The left hand of a toy robot is a closed fist in two halves, with its seam in the plane that runs fore and aft. This is the outer half, the back of the hand. It holds nothing.

- Datum: the wrist's axis, in the seam, at the forearm's lower face.
- Forearm: a wall 1.6 mm thick with an opening 12.2 mm square, centred on the axis. The forearm is closed round the finished fist, which must neither turn nor pull out. At least 5 mm is free above the lower face.
- Inner half: the same rim, 24 mm fore and aft (25.1 mm across the fingers), about 28 mm down to the fingertips, but for its thumb, which stands 1.2 mm further forward. It has a 5.3 mm socket, 1 mm deep, 4 mm behind the axis and 8.5 mm down, with a hole for a 2.6 x 8 screw from the inner side.
- Four fingers and knuckles should be easy to recognise.
- It hits furniture and floors.
- 100,000 a year.

Since the forearm closes round the wrist, the fist can be held by shape alone. A neck 12 mm square fills the 12.2 mm opening and can't turn. Above the wall it widens to a 16 mm square flange, 2.15 mm thick, which overlaps the opening by 1.9 mm on every side. This half carries half of each.

One boss enters the inner half's socket by 1 mm. It centres the halves on each other and takes the screw, whose head is then on the palm side and not on the back of the hand. Being round, it can't keep them from turning on it: the rims are lined up as the screw is tightened, and the forearm's opening then keeps both half necks in line.

The hand is 13 mm deep with rounded edges. Four fingers stand on it at 6.2 mm spacing and end at slightly different heights. Four hollow studs mark the knuckles, and a shallow vent and half of a round boss finish the front.

ABS takes the knocks. It is injection moulded, hollowed to 1.6 mm walls behind the hand, with fingers, studs and boss all drawn along one direction. A hollow of the hand's own outline would stop short of the fingertips and the front boss: solid, up to 5.1 mm and 4 mm thick, they would cool slowly and show sink marks. So the hollow runs on from the seam into each finger and the boss, to about 1.6 mm from their outer faces. Between the fingertips, webs of up to 2.9 mm remain near the seam; a sink mark there would lie in the groove between two fingers. The studs' own hollows are 2.3 mm deep, which leaves 1.6 mm beneath, but for the one that stands partly over the screw's boss; hollows of 0.8 mm would leave 3.1 mm, and sink marks too.

The part in CadQuery (millimetres):

```python
"""Left fist outer. The brief's datum is at (0, 0, 134); x points outward from the seam, -y forward and z up."""

import math
import cadquery as cq

WALL = 1.6  # shells
DRAFT, SLIGHT = 1.5, 0.7  # on walls; on ribs, bosses and bores
PILOT_D, BOSS_D = 2.0, 5.2
SPIGOT = 1.0  # a boss enters its well by so much, and locates the halves
LAND = 2.7  # the undrafted part of a hole
FAR = 70  # beyond any wall
SECTIONS = 24  # steps of a smooth loft


def rect(u0, u1, v0, v1, r=0):
    return [(u0, v0, r), (u1, v0, r), (u1, v1, r), (u0, v1, r)]


def neighbours(points):
    flat = [cq.Vector(p[0], p[1], 0) for p in points]
    return list(zip(flat[-1:] + flat[:-1], flat, flat[1:] + flat[:1]))


def shrunk(points, by):
    """The outline moved inward."""
    out = []
    for (o, p, q), (_, _, r) in zip(neighbours(points), points):
        a, b = (p - o).normalized(), (q - p).normalized()
        moved = p + cq.Vector(0, 0, 1).cross(a + b) * (by / (1 + a.dot(b)))
        out.append((moved.x, moved.y, max(r - by, min(r, 0.3)) if r else 0))
    return out


def outline(points, h):
    """The closed wire of an outline of (y, z, corner radius), at height h."""
    rounds = []
    for (o, p, q), (_, _, r) in zip(neighbours(points), points):
        half = (p - o).getAngle(q - p) / 2
        back, w = r * math.tan(half), math.cos(half)
        a, b = p + (o - p).normalized() * back, p + (q - p).normalized() * back
        rounds.append((a, ((a + b) * 0.5 + p * w) * (1 / (1 + w)), b))
    start = rounds[-1][2]
    wire = cq.Workplane("YZ", origin=(h, 0, 0)).moveTo(start.x, start.y)
    for a, middle, b in rounds:
        wire = wire.lineTo(a.x, a.y)
        if (b - a).Length > 1e-6:
            wire = wire.threePointArc((middle.x, middle.y), (b.x, b.y))
    return wire.close().val()


def tiers(*levels, ruled=True):
    """A loft through (height, outline) levels."""
    return cq.Workplane(obj=cq.Solid.makeLoft([outline(points, h) for h, points in levels], ruled))


def taper(depth, draft=DRAFT):
    return abs(depth) * math.tan(math.radians(draft))


def pad(points, h0, h1, draft=DRAFT):
    """An outline extruded from h0 to h1 with draft."""
    return tiers((h0, points), (h1, shrunk(points, taper(h1 - h0, draft))))


def post(at, d, h0, h1, draft):
    """A round boss, pin or hole, of diameter d at h0."""
    way = cq.Vector(math.copysign(1, h1 - h0), 0, 0)
    return cq.Workplane(
        obj=cq.Solid.makeCone(d / 2, d / 2 - taper(h1 - h0, draft), abs(h1 - h0), cq.Vector(h0, *at), way)
    )


def swell(base, top, height, full=1.0, inset=0.0):
    """A smooth loft from the outline base at the parting to the flat top at height, along conics that start at the draft angle.
    full: 0.7 is elliptic, 3 nearly square. inset moves all of it inward, and then it starts below the parting, to hollow the first."""
    base, top = shrunk(base, inset), shrunk(top, inset * 0.25)
    low, high = -0.3 * inset, height - inset
    middle = shrunk(base, taper(high - low, DRAFT / 2 + 0.25))
    levels = []
    for k in range(SECTIONS + 1):
        t = k / SECTIONS
        a, b, c = (1 - t) ** 2, 2 * t * (1 - t) * full, t**2
        total = a + b + c
        points = [
            tuple((a * i + b * j + c * m) / total for i, j, m in zip(p, q, r))
            for p, q, r in zip(base, middle, top)
        ]
        levels.append(((a * low + (b + c) * high) / total, points))
    return tiers(*levels, ruled=False)


def mound(points, height, inset=0.0, draft=DRAFT):
    """A flat-topped part of a shell; inset as for swell."""
    return pad(shrunk(points, inset), -0.3 * inset, height - inset, draft)


def pilot(at, h0, h1, d=PILOT_D):
    """A hole for a tapping screw, with a lead-in. It is plain for the length LAND, and drafted before and beyond."""
    deep, r, start = h1 - h0, d / 2, 2.5
    mouth, end = r + taper(start - 0.3, 0.6), start + LAND
    profile = [
        (-0.05, 0),
        (-0.05, mouth + 0.35),
        (0.3, mouth),
        (start, r),
        (end, r),
        (deep, r - taper(deep - end, 0.6)),
        (deep, 0),
    ]
    return cq.Workplane("XY", origin=(h0, *at)).polyline(profile).close().revolve(360, (0, 0), (1, 0))


WRIST_Z = 134
WRIST_W = 12
FIST_SCREWS = [(4, 125.5)]


def fist_form(inset=0.0):
    """The back of the hand and the wrist, about the seam."""
    hand = mound(
        [(-12, 109.5, 5), (12, 109.5, 5), (11.5, WRIST_Z - 0.1, 3.5), (-11.5, WRIST_Z - 0.1, 3.5)], 13, inset
    )
    hand = hand.faces(">X").edges().fillet(3 - inset)
    wrist = mound(rect(-WRIST_W / 2, WRIST_W / 2, 128, WRIST_Z + 4.6, 0.5), WRIST_W / 2, inset, draft=1)
    return hand.union(wrist, clean=False)


def fingers(inset=0.0):
    """Four fingers side by side; inset as for swell."""
    places = [(6.2 * (k - 1.5), low) for k, low in enumerate((107.2, 106, 106.2, 107.6))]
    return [
        swell(rect(y - 3.25, y + 3.25, low, 122, 3), rect(y - 0.8, y + 0.8, low + 7, 118, 0.6), 13.6, 1.3, inset)
        for y, low in places
    ]


def front_boss(inset=0.0):
    """Half of a round boss; with inset it starts within the hand's hollow, to open into it."""
    r = 5 - inset
    boss = (
        cq.Workplane("XY", origin=(0, -11, 115.5))
        .polyline([(0, 1.5 * inset), (-r, 1.5 * inset), (-r, inset - 2.9), (0, inset - 3.3)])
        .close()
        .revolve(360, (0, 0), (0, 1))
        .edges("%CIRCLE")
        .edges("<Y")
        .fillet(0.6)
    )
    half = cq.Workplane("XY").box(9 + 0.3 * inset, 20, 30, centered=False).translate((-0.3 * inset, -20, 100))
    return boss.intersect(half, clean=False)


def make_left_fist_outer():
    part = fist_form().union(pad(rect(-8, 8, WRIST_Z + WALL + 0.25, WRIST_Z + 4, 0.5), 0, 8, SLIGHT), clean=False)
    for finger in fingers():
        part = part.union(finger, clean=False)
    part = part.union(front_boss(), clean=False)

    # hollow knuckle studs, and a vent
    for y in (-5.5, 5.5):
        for z in (120.5, 128):
            stud = rect(y - 2.6, y + 2.6, z - 2.6, z + 2.6, 2.4)
            side = taper(3.3)
            part = part.union(
                tiers((11.5, stud), (14.8, shrunk(stud, side)), (15.3, shrunk(stud, side + 0.5))), clean=False
            )
            part = part.cut(post((y, z), 2.8, 15.4, 13, 5), clean=False)
    part = part.cut(pad(rect(-13, -11.1, 123.5, 130), 6.5, 14, -DRAFT), clean=False)

    hollow = fist_form(WALL)
    for p in FIST_SCREWS:
        hollow = hollow.cut(post(p, BOSS_D, -2, FAR, -SLIGHT), clean=False)
    part = part.cut(hollow, clean=False)

    # the hollow runs on into fingertips and boss
    for finger in fingers(WALL):
        part = part.cut(finger, clean=False)
    part = part.cut(front_boss(WALL), clean=False)

    for p in FIST_SCREWS:
        part = part.union(post(p, BOSS_D - 0.05, 0.5, -SPIGOT, 1), clean=False)
        part = part.cut(pilot(p, -SPIGOT, 10), clean=False)
    return part


result = make_left_fist_outer()
```
